Please close a wheel drive's gearbox from its inboard side. Measure from the output axis and the joint plane, x toward the nose, z inboard.

The mating half is a moulded ABS tray, 23 mm high, from x -26 to 11.5. It has pegs 1.6 mm thick and 2 mm long at (8.8, ±8.8) and (-24, ±9.5), and pilot holes for 1.7 x 12 mm self-tapping screws at (-23.2, ±5.8). It holds half of the motor: 20.1 mm round, flats 15.1 mm apart, axis along x in the joint plane. The motor's front face is at x -26.15, with a boss 6.15 mm across and 1.7 mm long. The motor's strap must catch at x -31.5.

Inside, a 5.4 mm shaft turns at the origin, its thrust collar ending at z 8.8. A 2 mm pin at x -11.15 ends at z 10.6, and the gear on it at z 8.65. Outside, a flat bracket lies at z 10.3 over x -26.3 to -14.7, clamped by M3 screws at (-20.5, ±8.75). A disc of 13 mm radius turns about the output axis from z 16.9; its hub, 8.4 mm across, starts at z 10.9. The gearbox hangs under a flat deck, either way up: the deck's face lies at y 12.2 or -12.2, with a window that the disc runs in, and the M3 screws' nuts, 5.5 mm across flats, must turn on the bracket beside it.

80,000 a year; dry rooms.

The outline and material follow the tray: moulded ABS, 1.3 mm walls, 1 degree of draft, with the other half of the motor's collar and a hook for its strap.

The bracket fixes the depth at 10.3 mm, yet the pin ends at 10.6 mm. Rather than thicken the whole floor, I put a pip 2 mm high over the pin. Its hole ends at z 11, with 0.4 mm to spare, and leaves 1.3 mm of wall. The pip stays well short of the turning disc.

The case screws lie under the bracket, so their heads must vanish. They seat at z 7 in recesses of 3.5 mm, and the heads end 1.9 mm below the face. That leaves 5 mm of screw, point included, in the other half.

Peg holes are 1.7 mm at the mouth, which lines up the two shaft bearings. The shaft runs in a plain 5.6 mm bore with a lead-in, so the cover finds it when it is lowered on.

CAD program (build123d, mm):

```python
"""Case cover. The inboard half. The pin ends in the pip on its face."""

from math import radians, tan
from build123d import *

DRAFT, PIN_DRAFT = 1, 0.6       # of walls; of core pins and ribs
LEAN, PIN_LEAN = tan(radians(DRAFT)), tan(radians(PIN_DRAFT))
LEAD_IN = 0.3
ROOT_R = 0.4                    # inside corners of the mouldings
PLAY = 0.2
GEAR_PLAY = 0.15
CASE_NOSE, CASE_REAR, CASE_H, CASE_HALF, CASE_WALL = 11.5, -26, 23, 9.5, 1.3
CASE_NOSE_R, CASE_EDGE_R = 4.5, 0.5
CASE_L = CASE_NOSE - CASE_REAR
CASE_MIDDLE = (CASE_NOSE + CASE_REAR) / 2
SEATS_X, SEAT_W, SEAT_H = (-24.5, 6), 1.2, 0.7          # ribs that bear on the deck, and leave the upper nut room to turn
LUG_L, LUG_W, LUG_HOLE_D = 5, 5, 2.8
MOUNT_X, MOUNT_PITCH, MOUNT_HOLE_D, MOUNT_BOSS_D = -20.5, 17.5, 3.2, 5.2      # TT gear motor pattern, M3
CASE_SCREW_X, CASE_SCREW_PITCH, CASE_SCREW_BOSS_D = -23.2, 11.6, 5.2
CASE_SCREW_SEAT = 7
CASE_CLEAR_D = 1.85
CASE_RECESS_D = 3.5
PEGS = ((8.8, 8.8), (-24, 9.5))
PEG_D = 1.6
PEG_HOLE_L = 5
NOSE_POST_AT, NOSE_POST_D = 9.4, 5.2
COLLAR_END, COLLAR_WALL = -36.5, 1
COLLAR_PLAY, BOSS_PLAY = 0.3, 0.15                      # round the motor's can and its front boss
HOOK_X, HOOK_W, HOOK_L, HOOK_H, HOOK_LIP = -31.5, 4.5, 3.5, 2.3, 0.4
HOOK_GAP, HOOK_WINDOW = 1.3, 1.2                        # under its lip: for the strap; through the collar, for the mould's steel
BEARING_RING_D, BEARING_RING_H = 7.6, 0.2
PIP_D, PIP_H = 4.2, 2
PIN_L = 18
PIN_HOLE_D = 2.1
PIN_BOSS_D = 4.6
COARSE_MODULE = 0.75
PINION_TEETH, WHEEL_TEETH = 10, 20
CLOSING = 0.1                                           # the spindles stand this much closer, since load opens the bearings' play
PIN_X = CLOSING - COARSE_MODULE * (PINION_TEETH + WHEEL_TEETH) / 2
THIRD_Z = (0.95, 2.95, 4.45, 7.85)                      # hub, wheel, pinion, top
SHAFT_D = 5.4
MOTOR_D = 20.1
MOTOR_FLATS = 15.1
FRONT_BOSS = (6.15, 1.7)
COLLAR_FLAT = (MOTOR_FLATS + COLLAR_PLAY) / 2 + COLLAR_WALL
JOINT_Z = COLLAR_FLAT - CASE_HALF
CASE_DEPTH, COVER_DEPTH = CASE_HALF + JOINT_Z, CASE_HALF - JOINT_Z
ON_BASE = (Align.CENTER, Align.CENTER, Align.MIN)


def both_sides(*points):
    return [(x, side * y) for x, y in points for side in (1, -1)]


MOUNT_HOLES = both_sides((MOUNT_X, MOUNT_PITCH / 2))
CASE_SCREWS = both_sides((CASE_SCREW_X, CASE_SCREW_PITCH / 2))


def flatted(d, flats, plane=Plane.XY):
    """A circle with two flats, which face along y."""
    with BuildSketch(plane) as section:
        Circle(d / 2)
        Rectangle(d + 1, flats, mode=Mode.INTERSECT)
    return section.sketch


def gear_room(depth):
    """The room for the gears in a half of the case of that depth."""
    floor = depth - CASE_WALL
    with BuildPart() as room:
        with BuildSketch(), Locations((CASE_MIDDLE, 0)):
            Rectangle(CASE_L - 2 * CASE_WALL, CASE_H - 2 * CASE_WALL)
        extrude(amount=floor, taper=DRAFT)
        # posts for the pegs, bosses for the mounting and case screws
        for places, d in ((both_sides((NOSE_POST_AT, NOSE_POST_AT)), NOSE_POST_D), (both_sides(PEGS[1]), MOUNT_BOSS_D),
                          (MOUNT_HOLES, MOUNT_BOSS_D), (CASE_SCREWS, CASE_SCREW_BOSS_D)):
            with Locations(*places):
                Cone(d / 2, d / 2 + floor * LEAN, floor, align=ON_BASE, mode=Mode.SUBTRACT)
        fillet(room.edges().group_by(Axis.Z)[-1], ROOT_R)
    return room.part


def motor_pocket():
    """The room for the motor in the collar, and the seat of its front boss, each with a lead-in."""
    d, flats, seat = MOTOR_D + COLLAR_PLAY, MOTOR_FLATS + COLLAR_PLAY, (FRONT_BOSS[0] + BOSS_PLAY) / 2
    mouth = Plane.YZ.offset(COLLAR_END)
    with BuildPart() as pocket:
        extrude(flatted(d, flats, mouth), CASE_REAR + 1 - COLLAR_END)
        extrude(flatted(d + 2 * LEAD_IN, flats + 2 * LEAD_IN, mouth), 2, taper=20)
        split(bisect_by=Plane((CASE_REAR, 0, 0), z_dir=(-1, 0, -LEAN)))
        with Locations(Plane.YZ.offset(CASE_REAR)):
            Cylinder(seat, 3 * CASE_WALL)
            Cone(seat + 2 * LEAD_IN, seat, 2 * LEAD_IN)
    return pocket.part


def case_half(depth):
    """What the case and its cover share: a tray, open toward -z at the joint, with half of the motor collar and of the nose lug."""
    with BuildPart() as collar:
        extrude(flatted(MOTOR_D + COLLAR_PLAY + 2 * COLLAR_WALL, 2 * COLLAR_FLAT, Plane.YZ.offset(COLLAR_END)), CASE_REAR + 1 - COLLAR_END)
        split(bisect_by=Plane.XY)
        split(bisect_by=Plane((COLLAR_END, 0, 0), z_dir=(1, 0, -LEAN)))
    with BuildPart() as half:
        with BuildSketch() as plan:
            with Locations((CASE_MIDDLE, 0)):
                Rectangle(CASE_L, CASE_H)
            fillet(plan.vertices().group_by(Axis.X)[-1], CASE_NOSE_R)
        extrude(amount=depth, taper=DRAFT)
        fillet([e for e in half.edges().group_by(Axis.Z)[-1] if e.center().X > CASE_REAR + 1], CASE_EDGE_R)
        add(collar.part)
        # seat ribs on both sides, since a drive is hung either way up
        with BuildSketch(), Locations(*both_sides(*[(x, CASE_H / 2) for x in SEATS_X])):
            Rectangle(SEAT_W, 2 * SEAT_H)
        extrude(amount=depth - 2 * CASE_EDGE_R, taper=PIN_DRAFT)
        with BuildSketch(), Locations((CASE_NOSE, 0)):
            RectangleRounded(2 * LUG_L, LUG_W, CASE_EDGE_R)
        extrude(amount=CASE_WALL)
        with Locations((0, 0, depth)):
            Cylinder(BEARING_RING_D / 2, BEARING_RING_H, align=ON_BASE)
        add(gear_room(depth), mode=Mode.SUBTRACT)
        add(motor_pocket(), mode=Mode.SUBTRACT)
        # hook for the strap, with a ramp, and a window under its lip for the mould's steel
        lip_z = COLLAR_FLAT + HOOK_GAP
        with BuildSketch(Plane.XZ):
            Polygon((HOOK_X - HOOK_L, COLLAR_FLAT), (HOOK_X, COLLAR_FLAT), (HOOK_X, lip_z), (HOOK_X + HOOK_LIP, lip_z),
                    (HOOK_X + HOOK_LIP, COLLAR_FLAT + HOOK_H), (HOOK_X - 1, COLLAR_FLAT + HOOK_H), align=None)
        extrude(amount=HOOK_W / 2, both=True)
        with Locations((HOOK_X, 0, COLLAR_FLAT)):
            Box(HOOK_WINDOW, HOOK_W, 2 * COLLAR_WALL, align=(Align.MIN, Align.CENTER, Align.MAX), mode=Mode.SUBTRACT)
        # output bearing with its lead-in, mounting holes
        Cylinder((SHAFT_D + PLAY) / 2, 2 * depth, align=ON_BASE, mode=Mode.SUBTRACT)
        with Locations((0, 0, depth - CASE_WALL)):
            Cone((SHAFT_D + PLAY) / 2 + LEAD_IN, (SHAFT_D + PLAY) / 2, LEAD_IN, align=ON_BASE, mode=Mode.SUBTRACT)
        with Locations(*MOUNT_HOLES):
            Cone(MOUNT_HOLE_D / 2 + depth * PIN_LEAN, MOUNT_HOLE_D / 2, depth, align=ON_BASE, mode=Mode.SUBTRACT)
        with Locations((CASE_NOSE + LUG_L / 2, 0)):
            Cylinder(LUG_HOLE_D / 2, CASE_WALL, align=ON_BASE, mode=Mode.SUBTRACT)
    return half.part


boss_top, floor = THIRD_Z[3] + GEAR_PLAY - JOINT_Z, COVER_DEPTH - CASE_WALL
pin_end, recess = PIN_L + CASE_WALL - CASE_DEPTH, COVER_DEPTH - CASE_SCREW_SEAT
with BuildPart() as cover:
    add(case_half(COVER_DEPTH))
    with Locations((PIN_X, 0, COVER_DEPTH)):
        Cone(PIP_D / 2, PIP_D / 2 - 0.1, PIP_H, align=ON_BASE)
    fillet(cover.edges().group_by(Axis.Z)[-1], CASE_EDGE_R)
    with Locations((PIN_X, 0, boss_top)):
        Cylinder(PIN_BOSS_D / 2, floor - boss_top, align=ON_BASE)
        Cylinder(PIN_HOLE_D / 2, pin_end + 2 * PLAY - boss_top, align=ON_BASE, mode=Mode.SUBTRACT)
        Cone(PIN_HOLE_D / 2 + LEAD_IN, PIN_HOLE_D / 2, LEAD_IN, align=ON_BASE, mode=Mode.SUBTRACT)
    with Locations(*both_sides(*PEGS)):
        Cone((PEG_D + PLAY / 2) / 2, (PEG_D + PLAY / 2) / 2 - PEG_HOLE_L * PIN_LEAN, PEG_HOLE_L, align=ON_BASE, mode=Mode.SUBTRACT)
    # the case screws' heads are sunk under the bracket
    with Locations(*CASE_SCREWS):
        Cone(CASE_CLEAR_D / 2 + CASE_SCREW_SEAT * PIN_LEAN, CASE_CLEAR_D / 2, CASE_SCREW_SEAT, align=ON_BASE, mode=Mode.SUBTRACT)
        with Locations((0, 0, CASE_SCREW_SEAT)):
            Cone(CASE_RECESS_D / 2, CASE_RECESS_D / 2 + recess * PIN_LEAN, recess, align=ON_BASE, mode=Mode.SUBTRACT)

result = cover.part
```
